We need the screw that tightens a cable clamp in a 690 V switch. Depths are along the screw's axis, from the mouth of its hole in the housing. A 7.5 mm hole for the screwdriver leads down to 4.7 mm, where a 9.3 mm pocket begins; the screw has to stay captive in there, out of a finger's reach. At 22.3 mm stands the copper strip against which the screw's end pushes. The clamp runs on the screw by an M6 thread, 3.85 mm long. Fully open, that thread lies between 18.25 and 22.1 mm; it travels 8 mm toward the mouth to squeeze the thinnest cable. Fitters tighten to 3 N m with a flat blade, up to 7 mm wide. Yearly need: 180,000.

The screw turns in place while the clamp travels, so its length comes from the housing: 17.5 mm overall in the 17.6 mm between the pocket's shoulder and the strip. Headed screws commonly vary in length by more than that 0.1 mm, and a long one would jam, so 17.5 mm is the upper limit, with 0.2 mm allowed below it. The 9 mm head cannot leave through the 7.5 mm hole. It is 3.5 mm high, and its underside stays about 2 mm clear of the closed clamp.

At 180,000 a year it is cold headed and thread rolled, from 23MnB4 hardened to class 8.8 and zinc plated. The slot, 1.2 mm wide and 1.6 mm deep, needs that hardness: a 7 mm blade at 3 N m loads its edges with 3 x 3,000 / (2 x 1.6 x 3.5²) = 230 MPa, and a 5.5 mm blade with 370 MPa, where a soft class 4.8 screw yields at about 340 MPa.

The end pushes with about 3 / (0.2 x 0.006) = 2,500 N on a flat 4.4 mm across, or 165 MPa on the copper. That flat is smaller than the clamp's thread bore, so an end slightly spread by use still passes through.

CAD program (CadQuery, mm):

```python
"""Terminal screw. Z points toward the hole's mouth; Z = 0 is the underside of the head, 8.3 mm deep when the end stands on the strip."""

import cadquery as cq

HEAD_D = 9
HEAD_H = 3.5
SCREW_L = 14

screw = (
    cq.Workplane("XZ")
    .moveTo(0, -SCREW_L)
    .lineTo(2.2, -SCREW_L)
    .lineTo(3, 0.8 - SCREW_L)
    .lineTo(3, -0.3)
    .tangentArcPoint((3 + 0.3, 0), relative=False)
    .lineTo(HEAD_D / 2, 0)
    .lineTo(HEAD_D / 2, HEAD_H - 0.4)
    .tangentArcPoint((HEAD_D / 2 - 0.4, HEAD_H), relative=False)
    .lineTo(0, HEAD_H)
    .close()
    .revolve(360, (0, 0, 0), (0, 1, 0))
)

slot = cq.Workplane("XY", origin=(0, 0, HEAD_H)).rect(2 * HEAD_D, 1.2).extrude(-1.6)

result = screw.cut(slot)
```
